A dust cover sits over the top row of a book bay. Its left end needs a support that hooks onto the post, 2,000 a year, for indoor use.

Measure x rearward from the post's front face, y up from a line 85 mm below the cover's top.

The post has a 2 mm wall and 3 x 16 mm slots with round ends, lower ends at y = 10, 35.4 and 60.8. The cover is 1.2 mm sheet with its underside at y = 83.8. Its edges hang to y = 60, with inner faces at x = -222.8 in front and 1.4 mm outboard of the slots' centreline at the end. The rear edge is notched there to let the support through. Returns along the front and rear edges leave x = -16 to -210 free below. They stop short of the cover's end, 4.4 mm inboard of the slots' centreline. Two M5 studs point down at x = -38 and -188, 12 mm inboard of the slots' centreline.

The support carries 13 N at x = -113.

Thirteen newtons is almost nothing, so handling and fit decide the shape. The bracket is laser-cut from 2 mm S235 and has one fold.

The fold makes a lip under the cover, 22 mm wide and 188 mm long, which leaves 3 mm to the return at each end. Two 6 mm holes give the M5 studs half a millimetre of room all round.

The plate tapers from about 80 mm high at the post to 20 mm at the front, where its lower edge meets the cover's at y = 60 and is hidden. It ends at x = -222.5, 0.3 mm short of the cover's front edge.

Two hooks use the upper slots, and a tab in the lowest keeps the heel from moving sideways. The hooks drop 5 mm behind the wall, and their 2.4 mm notches leave room for powder coat on both faces. A 6 mm lift frees them.

The model, in CadQuery:

```python
"""Left canopy bracket. x runs to the rear from the post's front face and y up, as in the brief; the plate's inner face lies on z = 0, and the lip reaches inboard, to +z."""

from math import sqrt
import cadquery as cq

HEIGHT = 1690
WALL = 2
SLOT_W = 3
SLOT_Z = 91
SLOT_PITCH = 25.4
SLOT_COUNT = 63
SLOT_ZS = [SLOT_Z + k * SLOT_PITCH for k in range(SLOT_COUNT)]  # lower ends
SHEET = 1.2  # thickness and inside bend radius
SHELF_D, SHELF_EDGE, SHELF_GAP = 222, 25, 2
SHELF_Y = -SHELF_GAP - SHELF_D / 2
NECK, NOSE, HOOK_REACH, HOOK_R = 9, 5, 10, 0.75  # hooks
THROAT_PLAY, THROAT_R, THROAT_LEAD = 0.2, 1.1, 1  # a hook's notch: room for the coat on each side of the wall, its round end, its lead-in
ARM_Z, ARM_D = 1605, 222.5  # canopy brackets
ARM_T = 2
ARM_H = HEIGHT - SHEET - ARM_Z
LIP_W, LIP_L = 22, 188  # carries the canopy, between its returns
PIN_HOLE = 6
PIN_INSET = 12
PIN_SPAN = 150


def plate(corners, thickness):
    """A plate from its corners (x, y, radius)."""
    body = cq.Workplane("XY").polyline([c[:2] for c in corners]).close().extrude(thickness)
    for x, y, radius in corners:
        if radius > 0:
            body = body.edges(cq.selectors.NearestToPointSelector((x, y, thickness / 2))).fillet(radius)
    return body


def sag(radius, offset):
    """How far a corner stays off the end of a round notch, at this offset from the arc's centre."""
    return radius - sqrt(radius**2 - offset**2)


def hook_edge(tab, hooks, thickness):
    # A bracket's rear edge from the heel up: a locating tab, then hooks, for slots that begin at the given heights
    # Under load a hook centres itself in the slot's round end, and the wall wedges in the hook's notch
    r, front, rear = HOOK_R, -THROAT_PLAY, WALL + THROAT_PLAY
    corners = [(0, tab + 2, r), (HOOK_REACH, tab + 2, 3), (HOOK_REACH, tab + NECK, 3), (front, tab + NECK, r)]
    for slot in hooks:
        seat = slot + sag(SLOT_W / 2, thickness / 2)
        crown = seat + sag(THROAT_R, THROAT_R - THROAT_PLAY)
        corners += [(front, crown, THROAT_R), (rear, crown, THROAT_R), (rear, seat - NOSE / 3, 0), (rear + THROAT_LEAD, seat - NOSE, 1),
                    (HOOK_REACH, seat - NOSE, 2), (HOOK_REACH, seat + NECK, 3), (front, seat + NECK, r)]
    return corners


def arm_outline():
    """A canopy bracket below its lip, from the front round to the rear."""
    tab, *hooks = [z - ARM_Z for z in SLOT_ZS[-3:]]
    top = ARM_H - 2 * ARM_T
    return [(-ARM_D, top, 1), (-ARM_D, HEIGHT - SHELF_EDGE - ARM_Z, 2), (0, 0, 2), *hook_edge(tab, hooks, ARM_T), (-THROAT_PLAY, top, 1)]


side = -1

top = ARM_H - 2 * ARM_T
inner, outer = ARM_T, 2 * ARM_T  # bend radii
lip = (  # lip under the canopy
    cq.Workplane("YZ", origin=(SHELF_Y, 0, 0))
    .moveTo(top, 0)
    .lineTo(top, ARM_T)
    .threePointArc((top + outer * sqrt(0.5), -ARM_T + outer * sqrt(0.5)), (ARM_H, -ARM_T))
    .lineTo(ARM_H, ARM_T - LIP_W)
    .lineTo(ARM_H - ARM_T, ARM_T - LIP_W)
    .lineTo(ARM_H - ARM_T, -ARM_T)
    .threePointArc((top + inner * sqrt(0.5), -ARM_T + inner * sqrt(0.5)), (top, 0))
    .close()
    .extrude(LIP_L / 2, both=True)
)
pin_holes = (
    cq.Workplane("XZ", origin=(SHELF_Y, ARM_H, ARM_T / 2 - PIN_INSET))
    .rarray(PIN_SPAN, 1, 2, 1)
    .circle(PIN_HOLE / 2)
    .extrude(ARM_T)
)
arm = plate(arm_outline(), ARM_T).union(lip).cut(pin_holes)

result = arm if side > 0 else arm.mirror("XY")
```
